A spring-closed brake ends in a stationary plate, against which its friction disc is pressed. Design that plate.

z starts at the rubbing face and runs away from the disc, in mm.
- Disc: rubs between 46 and 57 in diameter, with 527 N and up to 6 N m on this face.
- Three spacers, 6.5 in diameter on a 65.6 circle at 90°, 210° and 330°, bear on the same face. An M4 countersunk screw goes through each.
- A splined hub, 34 across and turning, passes through the middle.
- Housing: bore 83, floor at z 7.
- During assembly the springs lift the armature below. A fixture must hold it down at 30°, 150° and 270°, near the same circle, until the plate's screws are tight; its fingers are 7 wide and then withdraw.
- Dry, up to 120 °C. 8,000 a year.

The plate needs one flat face and little else, so I blank it from mild steel S235 in a compound die, grind both sides, and zinc plate it.

It is 76 mm across, which takes in the spacers and stays clear of the housing. The 36 mm bore clears the turning hub by 1 mm and stays well inside the rubbed ring.

At 3.8 mm the countersinks, 9 mm wide and 2.35 deep, still leave 1.45 mm of straight hole under each screw head. The heads lie flush, and over 3 mm remains to the housing's floor. Each screw carries a third of the spring force, 176 N.

The three notches are there for assembly. They are 7.6 mm wide, open at the rim, and reach in to a radius of 29 mm. The fixture's fingers hold the armature down through them and pull straight out once the screws are tight. They lie midway between the screws, so finger and driver do not meet.

CAD program (OpenSCAD, mm):

```openscad
// Fixed plate.

$fn = 96;

CLEARANCE_4 = 4.3;
BRAKE_D = 76;
BRAKE_CIRCLE = 65.6;
PLATE_T = 3.8;
PLATE_BORE = 36;
PLATE_SINK = 9;
PLATE_NOTCH = 7.6;

eps = 0.01;

module circle_of(diameter, count, first) {
    for (k = [0 : count - 1])
        rotate(first + 360 * k / count)
            translate([diameter / 2, 0])
                children();
}

module slot(length, width) {
    hull()
        for (x = [-length / 2, length / 2])
            translate([x, 0])
                circle(d = width);
}

// Through the fixed plate's three notches a fixture holds the armature down until the plate is screwed on.
module brake_plate(bore) {
    difference() {
        circle(d = BRAKE_D, $fn = 240);
        circle(d = bore, $fn = 192);
        circle_of(BRAKE_CIRCLE + 10, 3, 30)
            slot(10, PLATE_NOTCH);
    }
}

// 90 degree countersink with its through hole, from the bottom face up
module countersunk_hole(hole_d, sink_d, thickness) {
    rotate_extrude()
        polygon([
            [0, -eps],
            [hole_d / 2, -eps],
            [hole_d / 2, thickness - (sink_d - hole_d) / 2],
            [sink_d / 2 + eps, thickness + eps],
            [0, thickness + eps]
        ]);
}

difference() {
    linear_extrude(PLATE_T)
        brake_plate(PLATE_BORE);
    circle_of(BRAKE_CIRCLE, 3, 90)
        countersunk_hole(CLEARANCE_4, PLATE_SINK, PLATE_T);
}
```
